One turning carrier joins a wafer stage's chuck ring, encoder and motor shaft to the outer ring of a crossed roller bearing, 125 mm across and 13 mm high. Counted down from the chuck ring's seat (120 mm bore, six M4 holes on a 136 mm circle), the shaft's 44 mm flange sits at 0, with a 20 mm pilot above it and four M3 threads on 36 mm; a fixed ring 106 mm across lies from 1 to 7.5 mm, and bearing and encoder ring (184 x 164 mm, twelve M3 holes on 173 mm) start at 7.5 mm. A 16 x 3 mm home tab lies at 3 mm and reaches 103 mm radius, a clamp with twelve M4 threads on 136 mm presses the bearing's far face, its heel, 150 to 156 mm across, set back 3 mm; the stage scans at 12 m/s², and 60 are needed yearly.

Everything here shares one axis, so the part is turned, then milled and drilled. In 6061 aluminium, black anodised, it weighs about 0.75 kg; steel would add 1.4 kg, or 1.4 x 12 = 17 N of thrust.

The 125 mm bearing bore, the 164 mm encoder spigot and the 20 mm shaft bore can all be cut from below, in one chucking, and so run true to each other. A shoulder 3 mm wide meets the bearing. The 125 mm bore ends 0.6 mm short of the bearing's far face, and the outer lip ends 0.08 mm short of the clamp's heel. The clamp therefore meets the bearing first and then lands on the lip, without which it would dish.

A 110 mm well leaves the fixed ring 2 mm all round. The 7 mm floor carries the shaft, and its 119.9 mm outside centres the chuck ring. The clamp's screw heads are sunk 7 mm, under that ring. A pocket 6 mm deep takes the tab.

The model, in CadQuery:

```python
"""Turntable, drawn upside down: z is 0 at the chuck ring's seat and rises toward the bearing."""

import cadquery as cq

FIT = 0.03
LEAD_IN = 0.5
CLEAR = {3: 3.4, 4: 4.5, 5: 5.5, 6: 6.6}  # ISO 273, medium
COUNTERBORE = {3: 6, 4: 8, 5: 9.5}
TAP_DEEP = {3: 7, 4: 10, 5: 10}
PILOT_D = 20
RING_BORE = 120
RING_PLAY = 0.1
ENCODER_D = 184
ENCODER_BORE = 164
ENCODER_SCREWS = 86.5
TABLE_D, TABLE_FOOT_D, TABLE_FOOT, TABLE_FLANGE, TABLE_SPIGOT = 156, 150, 3, 7.5, 18
TAB_ANGLE, TAB_W, TAB_T, TAB_TIP, TAB_R = 192, 16, 3, 103, 4
TAB_ROOT = 62
TAB_PLAY = 0.3
TAB_SCREWS = (68, 77)
BEARING_D = 125
BEARING_H = 13
SHOULDER = 3
NIP, DRAW = 0.6, 0.08  # how far the bearing stands out of its bore, and the gap from lip to clamp's heel that the screws close
TABLE_FLOOR, TABLE_WELL, TABLE_SEAT, TABLE_SCREWS = 7, (110, 6.5), 7.5, 68
CLAMP_SCREWS, OUTER_CLAMP_T, OUTER_RIM_T, OUTER_HEEL_D, OUTER_SINK = 12, 7, 4, 150, 7
SHAFT_SCREWS = 18
SHAFT_SINK = 3
TABLE_H = TABLE_SEAT + BEARING_H + OUTER_CLAMP_T - OUTER_RIM_T - DRAW
OUTER_SHOULDER_D = BEARING_D - 2 * SHOULDER


def stepped(z, *steps, lead=LEAD_IN, bore=False):
    """Radius and height along turned steps (diameter, top) that rise from z, outer corners chamfered."""
    side = -1 if bore else 1
    points = []
    for k, (d, top) in enumerate(steps):
        r, edge = d / 2, d / 2 - side * lead
        free_under = k == 0 or side * (d - steps[k - 1][0]) > 2 * lead
        free_over = k == len(steps) - 1 or side * (d - steps[k + 1][0]) > 2 * lead
        points += [(edge, z), (r, z + lead)] if free_under else [(r, z)]
        points += [(r, top - lead), (edge, top)] if free_over else [(r, top)]
        z = top
    return points


TABLE_TURNED = (stepped(-TABLE_FLOOR, (RING_BORE - RING_PLAY, 0), (TABLE_FOOT_D, TABLE_FOOT), (ENCODER_D, TABLE_FLANGE),
                        (ENCODER_BORE - FIT, TABLE_SPIGOT), (TABLE_D, TABLE_H), lead=0.3),
                stepped(-TABLE_FLOOR, (PILOT_D, 0), TABLE_WELL, (OUTER_SHOULDER_D, TABLE_SEAT),
                        (BEARING_D, TABLE_SEAT + BEARING_H - NIP), (OUTER_HEEL_D, TABLE_H), bore=True))


def tab_pocket():
    """Pocket for the tab, with the tapped holes in its roof."""
    return (
        cq.Workplane("XY")
        .box(TAB_TIP - TAB_ROOT, TAB_W + 2 * TAB_PLAY, TABLE_FOOT + TAB_T, centered=(False, True, False))
        .edges("|Z").fillet(TAB_R)
        .translate((TAB_ROOT - TAB_PLAY, 0, 0))
        .faces(">Z").workplane(origin=(0, 0, 0))
        .pushPoints([(r, 0) for r in TAB_SCREWS])
        .circle(3 / 2).extrude(TAP_DEEP[3])
        .rotate((0, 0, 0), (0, 0, 1), TAB_ANGLE)
    )


outside, bore = TABLE_TURNED
table = (
    cq.Workplane("XZ")
    .polyline(outside + bore[::-1]).close()
    .revolve(360, (0, 0, 0), (0, 1, 0))
    .cut(tab_pocket())
)

# screw holes, cut from the underside of the foot and flange
table = (
    table.copyWorkplane(cq.Workplane("XY"))
    .polarArray(TABLE_SCREWS, TAB_ANGLE + 30, 360, 6)
    .circle(4 / 2).cutBlind(TAP_DEEP[4])
    .polarArray(ENCODER_SCREWS, 0, 360, 12)
    .circle(3 / 2).cutBlind(TABLE_H)
    .polarArray(TABLE_SCREWS, TAB_ANGLE + 15, 360, CLAMP_SCREWS)
    .circle(COUNTERBORE[4] / 2).cutBlind(OUTER_SINK)
    .polarArray(TABLE_SCREWS, TAB_ANGLE + 15, 360, CLAMP_SCREWS)
    .circle(CLEAR[4] / 2).cutBlind(TABLE_H)
)

# shaft screws from the underside of the floor
table = (
    table.copyWorkplane(cq.Workplane("XY", origin=(0, 0, -TABLE_FLOOR)))
    .polarArray(SHAFT_SCREWS, 0, 360, 4)
    .circle(COUNTERBORE[3] / 2).cutBlind(SHAFT_SINK)
    .polarArray(SHAFT_SCREWS, 0, 360, 4)
    .circle(CLEAR[3] / 2).cutBlind(TABLE_H)
)

result = table
```
